A small rover may drive into a wall and keep pushing. This piece meets the wall first.

- Neighbours: two round posts, 7.94 mm in diameter, 126 mm apart, parallel and symmetrical about the rover's middle. Their flat ends carry the bumper.
- An M3 screw comes through each post from behind and stands 4.2 mm out of its end.
- Full drive pushes with at most 132 N, at any point along the length.
- The front tyres leave 207 mm between them.
- People will brush past the ends, and the front should show no screws.
- Dry floors and paving. 100 a year.

A plain round bar needs the least work: 9.525 mm stock in 6061-T6, faced to 186 mm, which leaves about 10 mm to each tyre. Both ends have 0.5 mm chamfers, and the bar is anodised black.

The worst push is at an end, 30 mm outside a post: 132 x 30 = 4 N m. The screw hole weakens the bar just there, and the stress comes to about 70 MPa, well under the alloy's yield.

Each post sits in a milled flat-bottomed seat, 8.1 mm across and 1 mm deep, so the side load of a glancing hit goes into the seat's edge and not only into the screw. With the seat's depth, the screw reaches 5.2 mm below the bar's surface, and the M3 thread runs to 6.5 mm. The drill stops at 7.4 mm and leaves 2.1 mm of metal, so the front stays closed.

CAD program (build123d, mm):

```python
"""Bumper bar."""

from build123d import *

PITCH = {2.5: 0.45, 3: 0.5, 4: 0.7, 5: 0.8}
CHAMFER = 0.5
SIDES = (1, -1)
SUNK = (Align.CENTER, Align.CENTER, Align.MAX)
BAR_D = 9.525
BAR_L = 186
POST_X = 63
BAR_SEAT_D, BAR_SEAT, BAR_THREAD, BAR_DRILL = 8.1, 1, 6.5, 7.4  # seats and blind threads for the posts


def drill(places, diameter, depth):
    """Flat-bottomed holes, sunk along -z of each place."""
    with Locations(*places):
        Cylinder(diameter / 2, depth, align=SUNK, mode=Mode.SUBTRACT)


seats = [(side * POST_X, 0, BAR_D / 2) for side in SIDES]
with BuildPart() as bar:
    Cylinder(BAR_D / 2, BAR_L, rotation=(0, 90, 0))
    chamfer(bar.edges().filter_by(GeomType.CIRCLE), CHAMFER)
    drill(seats, BAR_SEAT_D, BAR_SEAT)
    drill(seats, 3, BAR_THREAD)
    drill(seats, 3 - PITCH[3], BAR_DRILL)

result = bar.part
```
